A housing is needed for the left ultrasonic sensor on top of a robotic mower's shell; the right one will be its mirror image.

Datum: on the shell's flat seat, straight below the centre of the sensor's face; x forward, y left, z up.
- The sensor is screwed to the shell. Its round face, 16 mm across, is centred at z = 16 and looks forward, turned 6° toward the mower's middle. The case is turned with it: along its own axis it reaches 43 mm back, 13 mm to either side, and up to z = 25.5.
- The lead comes up through an 18 mm hole at (-63.5, 14).
- Two 3.9 mm thread-forming screws come from below at (-81.5, 14) and (-9.5, 28).
- The seat's recess is open in front. Its walls are at x = -94 and y = 40.5; on the inner side at y = -12.5 back of x = -56, widening to y = -22.5 at x = -42 and y = -25.2 at x = 5. Its two rear corners are rounded to a radius of 20.5 mm.
- Stay below z = 45.

It stands in full sun, and branches brush it. 20,000 a year.

Sun and branches on a visible part call for ASA, and the quantity for injection moulding. The pod is a hood with 2.5 mm walls, open below, since the sensor is sealed and fixed to the shell.

Its outline follows the recess with about 0.5 mm of gap at the foot, which narrows to 0.25 mm on the inner side near the front. The roof stands some 30 mm above the seat, just enough over the sensor's case, and a ridge on it rises to 36 mm. Four shallow grooves cross the roof beside the ridge.

At the sensor's height, the outside of the front wall stands about 4.5 mm ahead of the sensor's face. The window in it flares forward to about 17 mm, so that the steel that forms it draws out. Below the window, a low lip runs up to 19 mm further forward.

Two bosses, 8 mm across, hang from the roof to the seat and take the screws from below, so none shows outside.

The mould parts at the foot. Only the window faces sideways, and one slide forms it.

The part in CadQuery (millimetres):

```python
"""Left pod, in the mower's coordinates: the brief's datum is at (387.5, 84, 184)."""

import math
import cadquery as cq

THIN = 2.5
FINE = 0.011  # 0.6 degrees, on ribs, bosses and bores
PILOT = 3.1
BOSS = 8.0
SEAT_Z = 184  # the pods stand here
POD_PLAN = [(294, 72, 20), (332, 72, 10), (345, 62, 10), (393, 59, 9), (393, 124, 9), (294, 124, 20)]
POD_BAFFLE, POD_BAFFLE_Z = [(380, 62, 4), (413, 59, 6), (407, 98, 60), (393, 121, 6), (380, 121, 4)], 190
POD_SHOULDER, POD_SLOPE = 207, 1.5  # height at its rear end, degrees of rise
POD_RIDGE = [(312, 84, 6), (387, 84, 6), (387, 112, 6), (312, 112, 6)]
POD_TOP = 220
POD_GROOVES = (349, 358, 367, 376)
POD_SCREWS = [(306, 98), (378, 112)]
SENSOR_AT = (387.5, 84, 200)


def outline(corners, inset=0.0, at=cq.Location()):
    """A polygon of corners (x, y, radius), moved inward by inset, as a wire."""
    points = [cq.Vector(c[0], c[1], 0) for c in corners]
    hand = math.copysign(1, sum(a.cross(b).z for a, b in zip(points, points[1:] + points[:1])))
    turns = []
    for k, (p, c) in enumerate(zip(points, corners)):
        a, b = (p - points[k - 1]).normalized(), (points[(k + 1) % len(points)] - p).normalized()
        way = math.copysign(1, a.cross(b).z)
        p = p + cq.Vector(-a.y - b.y, a.x + b.x, 0) * (hand * inset / (1 + a.dot(b)))
        if c[2]:
            r, half = max(c[2] - way * hand * inset, 0.3), a.getAngle(b) / 2
            turns.append((p - a * (r * math.tan(half)), p + (b - a).normalized() * (r / math.cos(half) - r), p + b * (r * math.tan(half))))
        else:
            turns.append((p,))
    edges = []
    for turn, after in zip(turns, turns[1:] + turns[:1]):
        if len(turn) == 3:
            edges.append(cq.Edge.makeThreePointArc(*turn))
        edges.append(cq.Edge.makeLine(turn[-1], after[0]))
    return cq.Wire.assembleEdges(edges).moved(at)


def oblong(length, width, radius, at=(0, 0)):
    return [(at[0] + i * length / 2, at[1] + j * width / 2, radius) for i, j in ((-1, -1), (1, -1), (1, 1), (-1, 1))]


def tiers(corners, *levels, at=cq.Location()):
    """The outline at each (height, inset): the sections of a drafted body."""
    return [outline(corners, inset, at * cq.Location((0, 0, z))) for z, inset in levels]


def ruled(wires):
    return cq.Workplane(obj=cq.Solid.makeLoft(wires, True))


def block(corners, *levels):
    return ruled(tiers(corners, *levels))


def turned(corners):
    """Half a section (radius, z) of a round piece, revolved about z."""
    return cq.Workplane("XZ").polyline(corners).close().revolve(360, (0, 0, 0), (0, 1, 0))


def peg(d, root, tip, slope=FINE):
    """A boss or core pin along z, d across at its tip."""
    return turned([(0, root), (d / 2 + slope * abs(tip - root), root), (d / 2, tip), (0, tip)])


def pilot(d, mouth, floor):
    """The cored hole for a thread-forming screw, with a lead-in."""
    way = math.copysign(1, floor - mouth)
    return turned([(0, mouth), (d / 2 + 0.5, mouth), (d / 2, mouth + way * 0.5), (d / 2 - 0.009 * abs(floor - mouth), floor), (0, floor)])


def sensor_window():
    window = turned([(0, -1), (8, -1), (9.2, 12), (9.2, 60), (0, 60)])
    return window.rotate((0, 0, 0), (0, 1, 0), 90).translate(SENSOR_AT)


def pod_form(t):
    rear = POD_PLAN[0][0]
    slope = cq.Location((rear, 0, POD_SHOULDER), (0, 1, 0), -POD_SLOPE) * cq.Location((-rear, 0, 0))
    body = ruled(tiers(POD_PLAN, (SEAT_Z - t, t)) + tiers(POD_PLAN, (3 - 0.3 * t, 2 + t), (7 - t, 4.5 + 0.6 * t), at=slope))
    ridge = block(POD_RIDGE, (208, t - 3), (POD_TOP - 1 - t, 1.5 + 0.8 * t), (POD_TOP - t, 3 + 0.8 * t))
    baffle = block(POD_BAFFLE, (SEAT_Z - t, t), (POD_BAFFLE_Z - t, t + 0.5))
    return body.union(ridge).union(baffle)


pod = pod_form(0)

groove_floor = pod_form(0.8)
ridge_guard = block(POD_RIDGE, (200, -1.4), (230, -1.4))
for x in POD_GROOVES:
    slot = block(oblong(2.4, 90, 0, (x, 92)), (SEAT_Z - 1, 0.5), (225, 0))
    pod = pod.cut(slot.cut(groove_floor).cut(ridge_guard))

cavity = pod_form(THIN)
boss = peg(BOSS, 230, SEAT_Z).cut(pilot(PILOT, SEAT_Z, 231))
for x, y in POD_SCREWS:
    cavity = cavity.cut(boss.translate((x, y, 0)))

result = pod.cut(cavity).cut(sensor_window())
```
